- **Job:** carry the lower run of a cable chain in a pallet robot's fork slot, and hold the chain's fixed end.
- **Datum:** x = 0 at the chain's fixed end, positive toward its bend; y = 0 at the slot's steel side wall; z = 0 at the ground.
- **Chain:** 18 mm wide, centred at y = 34.5, underside at z = 24. Its lower run reaches x = 710.
- **End bracket:** two M4 screws at x = -6 and -18, y = 34.5, driven from above.
- **Cables:** tied down at x = -75, y = 16.
- **Wall:** 6 mm weldable steel, its lower edge at z = 38. An 8 mm floor plate continues the same face down to z = 30.
- **Room:** moving fork parts pass at y = 46.
- **Load:** chain and cables, about 1 kg. Dry indoor use.
- Left and right slots mirror each other. 400 a year.

The load is tiny, so the shelf only has to be straight, thin and out of the fork's way. I use 3 mm S235, laser-cut and folded once to an L. The fold also keeps an 805 mm strip from sagging.

The flat leg reaches 44 mm from the wall. That supports the chain's full width and leaves 2 mm to the fork. Its top is at 24 mm. The upright leg rises to 46 mm, so it laps the wall by 8 mm and can be welded there.

The shelf runs from x = -95, behind the cable tie, to x = 710, where the lower run ends. Both free corners are chamfered 8 mm.

The M4 bracket holes are tapped at both ends. Turned end for end, the same piece fits the opposite slot, so the shop stocks one shelf instead of two hands.

The model, in FreeCAD:

```python
"""Chain shelf. The solid's x = 0 is the shelf's middle, at the brief's x = 307.5; y grows toward the slot's wall,
whose face is at y = 342; z = 0 is the ground. CHAIN_X and SHELF_X have their zero at the brief's x = 165."""

import math
import FreeCAD as App
import Part
from FreeCAD import Vector

ARM_Y = 342
CHAIN_Y = 307.5
CHAIN_X = (-165, 545)
SHELF_X, SHELF_Y, SHELF_Z, SHELF_T, SHELF_LIP = (-260, CHAIN_X[1]), 298, 24, 3, 46
BRACKET_HOLES = (6, 18)


def angle_section(x, corner, ends, t):
    """Face of a bent L, from its outer corner to the ends of its legs; the inside radius is one thickness."""
    (y, z), (y_end, z_end) = corner, ends
    yc, zc = y - 2 * t, z + 2 * t  # centre of the bend

    def bend(r, start, end):
        mid = Vector(x, yc + r * math.sqrt(0.5), zc - r * math.sqrt(0.5))
        return Part.Arc(start, mid, end).toShape()

    a, b = Vector(x, y_end, z), Vector(x, yc, z)
    c, d = Vector(x, y, zc), Vector(x, y, z_end)
    e, f = Vector(x, y - t, z_end), Vector(x, y - t, zc)
    g, h = Vector(x, yc, z + t), Vector(x, y_end, z + t)
    return Part.Face(Part.Wire([
        Part.makeLine(a, b),
        bend(2 * t, b, c),
        Part.makeLine(c, d),
        Part.makeLine(d, e),
        Part.makeLine(e, f),
        bend(t, f, g),
        Part.makeLine(g, h),
        Part.makeLine(h, a),
    ]))


half, middle = (SHELF_X[1] - SHELF_X[0]) / 2, sum(SHELF_X) / 2

# tapped at both ends, to serve on either side
section = angle_section(-half, (ARM_Y, SHELF_Z - SHELF_T), (SHELF_Y, SHELF_LIP), SHELF_T)
shelf = section.extrude(Vector(2 * half, 0, 0))

corners = [e for e in shelf.Edges
           if abs(e.CenterOfMass.y - SHELF_Y) < 0.01 and abs(e.BoundBox.ZLength - SHELF_T) < 0.01]
shelf = shelf.makeChamfer(8, corners)

bores = [Part.makeCylinder(4 / 2, SHELF_T + 2,
                           Vector(end * (CHAIN_X[0] - x - middle), CHAIN_Y, SHELF_Z - SHELF_T - 1))
         for x in BRACKET_HOLES for end in (1, -1)]
shelf = shelf.cut(bores)

result = shelf
Part.show(result)
```
